Please design the housing of a three-outlet oil distributor, 20,000 a year. Heights are from its lower face. Three upright axes, 16 mm apart, each take:
- from below, an M10x1 cap with a 12 mm shank;
- a 7.94 mm piston with an O-ring, working between heights 21 and 32;
- a press-in sleeve, 8.019 to 8.034 mm across, from 32 up to its 8.7 mm head at 43, crossed by the 4 mm supply at 37.5;
- from above, an M10x1 adapter reaching 11 mm under its 13.8 mm flange, which seats at 59.5. Its 8.5 x 1.5 O-ring lies on an 8.5 mm neck, 1 to 3 mm below the flange.

Supply comes by 6 mm tube from either side: M10x1 nuts, 60 degree cones (DIN 3854), tube end 12.5 mm deep. Oil reaches 28 bar. Two M6 screws, 56 mm apart, hold it on a flat vertical face. Room: 80 mm wide, 20 deep.

Three pressure barrels with crossing passages, 20,000 times a year, suit a zinc die casting. It parts through the barrel axes, and slides core the barrels and the gallery right through.

Sleeve and piston share one reamed 8 mm bore, so they need only one fine diameter. The 9 mm thread cores at both ends let them pass.

Barrels are 13 mm across, with 15 mm collars round most of the threads. The thinnest wall is 1.5 mm, where the M10 threads run past the collars: 2.8 × 5 / 1.5 = 9 MPa at 28 bar. Webs and two flanges join the barrels without a heavy block, and a rib 8 mm high carries the 4 mm gallery between them.

An 11 mm counterbore with a tapered mouth squeezes the adapter's O-ring by 17%. The ears are 7 mm thick and flush with the back, so the M6 heads stay within the 16 mm depth. Their 6.8 mm holes are cored from the back.

The model, in CadQuery:

```python
"""Body. Its lower face lies at z = 5.5, so each z here is 5.5 mm more than the height in the brief."""

from math import radians, tan
import cadquery as cq

PITCH = 16
BARRELS = (-PITCH, 0, PITCH)
WIDTH = 70
BOTTOM, TOP = 5.5, 65
BARREL_D, COLLAR_D = 13, 15
FOOT_D, FOOT_H, FOOT_SLOPE = 15, 1.5, 30
LOW_COLLAR_Z, HIGH_COLLAR_Z = 16.5, 56
FLANGE_W, FLANGE_DEPTH, FLANGE_T, FLANGE_CORNER = 49.5, 16, 3.5, 4
WEB_T, BRIDGE_T = 4, 6  # the back mirrors the front
LOW_BRIDGE_Z, HIGH_BRIDGE_Z = 18, 52
SUPPLY_Z, RIB_H, RIB_DEPTH = 43, 8, 13.1
BOSS_D, BOSS_L, BOSS_NECK_D = 14.5, 10.5, 11.5
MOUNT_SPAN, MOUNT_D, MOUNT_Z = 56, 6.8, 29
EARS = (-MOUNT_SPAN / 2, MOUNT_SPAN / 2)
EAR_R, EAR_FRONT, EAR_ROUND, EAR_BLEND = 7.3, 1, 1.5, 0.7
BACK = FLANGE_DEPTH / 2
DRAFT, BLEND, ROOT_BLEND, STEP_ROUND, EDGE = 1.5, 0.5, 0.4, 0.8, 0.3
DRAFT_SLOPE = tan(radians(DRAFT))
M10 = 10
LEAD = 1
RELIEF_L = 2
INLET_TUBE = 6.1
TAP_DEPTH, CONE_DEPTH, TUBE_STOP = 7, 8.5, 12.5  # with room for the lead of the tap and for crimping the ferrule
SLOPE = tan(radians(30))
GALLERY_D = 4
SEAL_D = 11
SEAL_LEAD = 1
SEAL_L = SEAL_LEAD + RELIEF_L
ADAPTER_TAP_DEPTH, CAP_TAP_DEPTH = 12.5, 13.5
BORE_D, BORE_MOUTH_Z, CHAMBER_Z, BORE_EDGE = 8, 20.5, 48.5, 0.2
LEFT_PORT = cq.Location((-WIDTH / 2, 0, SUPPLY_Z), (0, 1, 0), -90)
RIGHT_PORT = cq.Location((WIDTH / 2, 0, SUPPLY_Z), (0, 1, 0), 90)


def turned(outline, blend=0):
    """A solid about Z from (diameter, z) corners; blend rounds the corners between its ends."""
    start, end = (0, outline[0][1]), (0, outline[-1][1])
    section = cq.Sketch().polygon([start, *[(d / 2, z) for d, z in outline], end, start])
    if blend:
        section = section.vertices("not (<Y or >Y)").fillet(blend)
    return cq.Workplane("XZ").placeSketch(section).revolve(360, (0, 0), (0, 1))


def placed(part, points):
    """Copies of a part at the points."""
    return cq.Workplane("XY").pushPoints(points).eachpoint(lambda loc: part.val().moved(loc))


def new_edges(part, *before):
    """The edges of a part that lie on no edge of the shapes it was made from."""
    old = cq.Compound.makeCompound([edge for shape in before for edge in shape.edges().vals()])
    return part.edges().filter(
        lambda edge: cq.Vertex.makeVertex(*edge.positionAt(0.4).toTuple()).distance(old) > 1e-4)


def join(casting, addition, blend):
    """Add to the casting and round the edges where the two meet."""
    joined = casting.union(addition)
    return new_edges(joined, casting, addition).fillet(blend).clean()


def mouth(d, z, depth):
    """Corners of the 60 degree lead-in of a hole that opens upward at z."""
    return [(d + 2 * depth * SLOPE, z), (d, z - depth)]


def tube_port(thread, tube):
    """Countersink, thread, cone and tube socket under a face at z = 0."""
    core = thread - LEAD
    return turned([*mouth(thread, 0, EDGE), (thread, -TAP_DEPTH), (core, -TAP_DEPTH), (core, -CONE_DEPTH),
                   (tube, -CONE_DEPTH - (core - tube) / 2 / SLOPE), (tube, -TUBE_STOP)])


def end_flange(z, thickness):
    half = FLANGE_W / 2
    corner_y = (BACK - FLANGE_CORNER) / (1 - DRAFT_SLOPE)  # where the drafted side meets the corner
    side = [(half, 0), (half - corner_y * DRAFT_SLOPE, -corner_y), (half - FLANGE_CORNER, -BACK)]
    rise = BACK * DRAFT_SLOPE
    profile = (
        cq.Workplane("YZ", origin=(0, 0, z))
        .polyline([(0, 0), (-BACK, rise), (-BACK, thickness - rise), (0, thickness)])
        .close()
        .extrude(FLANGE_W, both=True)
    )
    return (
        cq.Workplane("XY", origin=(0, 0, z))
        .polyline([*side, *[(-x, y) for x, y in reversed(side)]])
        .close()
        .extrude(thickness)
        .intersect(profile)
        .edges("not >Y")
        .fillet(EDGE)
        .mirror("XZ", union=True)
    )


def mounting_ear():
    """About its hole for an M6 screw, which is cored from the back. The back lies level with the flanges."""
    depth, height = BACK - EAR_FRONT, SUPPLY_Z - MOUNT_Z
    hole = cq.Solid.makeCone(MOUNT_D / 2, MOUNT_D / 2 + depth * DRAFT_SLOPE, depth,
                             cq.Vector(0, EAR_FRONT, 0), cq.Vector(0, 1, 0))
    return (
        cq.Workplane("ZX", origin=(0, EAR_FRONT, 0))
        .moveTo(0, -EAR_R)
        .lineTo(height, -EAR_R)
        .lineTo(height, EAR_R)
        .lineTo(0, EAR_R)
        .threePointArc((-EAR_R, 0), (0, -EAR_R))
        .close()
        .extrude(depth, taper=DRAFT)
        .faces("<Y")
        .edges("not |X")
        .fillet(EAR_ROUND)
        .cut(hole)
        .faces("<Y")
        .edges(cq.selectors.RadiusNthSelector(0))
        .fillet(BLEND)
    )


def cross_rib():
    """It carries the gallery from barrel to barrel."""
    section = cq.Sketch().rect(2 * PITCH + 1, RIB_H).vertices().fillet(STEP_ROUND)
    return (
        cq.Workplane("XZ", origin=(0, 0, SUPPLY_Z))
        .placeSketch(section)
        .extrude(BACK, taper=DRAFT)
        .mirror("XZ", union=True)
    )


def body_outside(stock=0):
    """The die casting without its cores, with stock on the four machined faces. It parts at y = 0, and further back at the ears."""
    low_flange, high_flange, boss_root = BOTTOM + FOOT_H, TOP - FLANGE_T, WIDTH / 2 - BOSS_L
    z0, z1, thin, thick = low_flange + 1, TOP - 1, WEB_T / 2, BRIDGE_T / 2
    barrel = turned([(COLLAR_D, z0), (COLLAR_D, LOW_COLLAR_Z - BLEND), (BARREL_D, LOW_COLLAR_Z),
                     (BARREL_D, HIGH_COLLAR_Z - BLEND), (COLLAR_D, HIGH_COLLAR_Z), (COLLAR_D, z1)], STEP_ROUND)
    boss = turned([(BOSS_NECK_D, PITCH), (BOSS_NECK_D, boss_root - BLEND), (BOSS_D, boss_root), (BOSS_D, WIDTH / 2 + 2)], STEP_ROUND)
    flanges = end_flange(low_flange, FLANGE_T).add(end_flange(high_flange, FLANGE_T + 2))
    ear, rib = mounting_ear(), cross_rib()

    casting = placed(barrel.rotate((0, 0, 0), (0, 0, 1), 90), [(x, 0) for x in BARRELS]).combine()

    # thicker between the low collars and above the rib
    front = [(thick, z0), (thick, LOW_BRIDGE_Z), (thin, LOW_BRIDGE_Z + 1), (thin, SUPPLY_Z - 1),
             (thick, SUPPLY_Z), (thick, HIGH_BRIDGE_Z), (thin, HIGH_BRIDGE_Z + 1), (thin, z1)]
    section = (
        cq.Sketch()
        .polygon([*front, *[(-y, z) for y, z in reversed(front)], front[0]])
        .vertices("not (<Y or >Y)")
        .fillet(STEP_ROUND)
    )
    web = cq.Workplane("YZ").placeSketch(section).extrude(PITCH, both=True)
    casting = join(casting, web, BLEND)

    casting = join(casting, flanges, ROOT_BLEND)

    foot = (  # sloping plinth, on which the caps seat
        cq.Workplane("XY", origin=(0, 0, low_flange))
        .slot2D(2 * PITCH + FOOT_D, FOOT_D)
        .extrude(1)
        .faces("<Z")
        .workplane()
        .slot2D(2 * PITCH + FOOT_D, FOOT_D)
        .extrude(FOOT_H + 1, taper=FOOT_SLOPE)
    )
    casting = casting.union(foot)

    left_boss = boss.rotate((0, 0, 0), (0, 1, 0), -90).translate((0, 0, SUPPLY_Z))
    right_boss = left_boss.rotate((0, 0, 0), (0, 0, 1), 180)
    casting = join(casting, left_boss.add(right_boss), STEP_ROUND)

    casting = join(casting, placed(ear, [(x, 0, MOUNT_Z) for x in EARS]), EAR_BLEND)

    casting = join(casting, rib, ROOT_BLEND)
    flats = (  # the rib's flats run out on the barrels
        cq.Workplane("XY", origin=(0, 0, SUPPLY_Z))
        .rarray(1, RIB_DEPTH + 4, 1, 2)
        .box(2 * PITCH + 4, 4, RIB_H + 4)
    )
    trimmed = casting.cut(flats)
    casting = new_edges(trimmed, casting, flats).fillet(BLEND).clean()

    limits = cq.Workplane("XY", origin=(0, 0, BOTTOM - stock)).box(
        WIDTH + 2 * stock, WIDTH, TOP - BOTTOM + 2 * stock, centered=(True, True, False))
    return casting.intersect(limits)


outside, port, core = body_outside(), tube_port(M10, INLET_TUBE), M10 - LEAD
barrel = turned([*mouth(SEAL_D, TOP, SEAL_LEAD), (SEAL_D, TOP - SEAL_L), (M10, TOP - SEAL_L),
                 (M10, TOP - ADAPTER_TAP_DEPTH), (core, TOP - ADAPTER_TAP_DEPTH), (core, CHAMBER_Z),
                 *mouth(BORE_D, CHAMBER_Z, BORE_EDGE), (BORE_D, BORE_MOUTH_Z + (core - BORE_D) / 2 / SLOPE),
                 (core, BORE_MOUTH_Z), (core, BOTTOM + CAP_TAP_DEPTH), (M10, BOTTOM + CAP_TAP_DEPTH), (M10, BOTTOM)])
gallery = cq.Workplane("YZ", origin=(0, 0, SUPPLY_Z)).circle(GALLERY_D / 2).extrude(WIDTH, both=True)
body = outside
for place in (LEFT_PORT, RIGHT_PORT):  # M10x1 for 6 mm tube
    body = body.cut(port.val().moved(place))
body = body.cut(gallery)
body = body.cut(placed(barrel.rotate((0, 0, 0), (0, 0, 1), 90), [(x, 0) for x in BARRELS]))

result = body
```
